Nitrogen or argon flushes a glove box's transfer chamber through two fittings in its rear window, of which 200 are needed a year for chambers that are mirror images at the two ends of the box. The window's frame has groove bottoms 250 mm apart in length and 280 mm in height, with lips reaching 12 mm inward from them and rubber edging that has a 4 mm base and comes for 3 or 5 mm sheet; each fitting has an M64 neck and needs a flat 90 mm circle on both faces. Gas should enter low at the outboard end and leave high at the end next to the box, as far apart as the lips allow with a few millimetres to spare, and the window must be clear and hold 1 mbar from -20 to +70 °C.

Flushing works best when the gas has to cross the whole chamber, so the two holes go in opposite corners. From the centre of the pane they lie 65 mm sideways and 80 mm up or down, 206 mm apart. The 90 mm flanges then clear the frame lips by 3 mm.

The holes are 65 mm, which gives the M64 necks 1 mm of play. As both faces are alike, the same pane turned over fits the chamber at the other end.

Sheet of 3 mm is enough. Without its holes, which the clamped fittings fill, the 226 x 256 mm between the lips would bow about 0.055 × 100 Pa × 0.226⁴ / (3.2 GPa × 0.003³) = 0.2 mm at 1 mbar.

The outline is 242 x 272 mm: 4 mm a side for the rubber's base, with 8 mm held in the groove. Clear acrylic is laser cut, outline and holes in one setting.

The part in CadQuery (millimetres):

```python
"""Chamber back pane."""

import cadquery as cq

CORE = 20
THIN = 3
PANE_PLAY = 4  # room in the grooves to grow up to 70 C
HOLE_PLAY = 1
FITTING_THREAD = 64  # M64 x 2
FITTING_INSET = 80
CH_L = 290
CH_H = 320
CH_VENT, CH_INLET = (FITTING_INSET, CH_H - FITTING_INSET), (CH_L - FITTING_INSET, FITTING_INSET)

SIDE_BAY = (CH_L - 2 * CORE, CH_H - 2 * CORE)

width, height = (side - 2 * PANE_PLAY for side in SIDE_BAY)
thickness = THIN
holes = [(x - CH_L / 2, z - CH_H / 2) for x, z in (CH_VENT, CH_INLET)]
d = FITTING_THREAD + HOLE_PLAY

result = (
    cq.Workplane("XY")
    .box(width, height, thickness)
    .pushPoints(holes)
    .circle(d / 2)
    .cutThruAll()
)
```
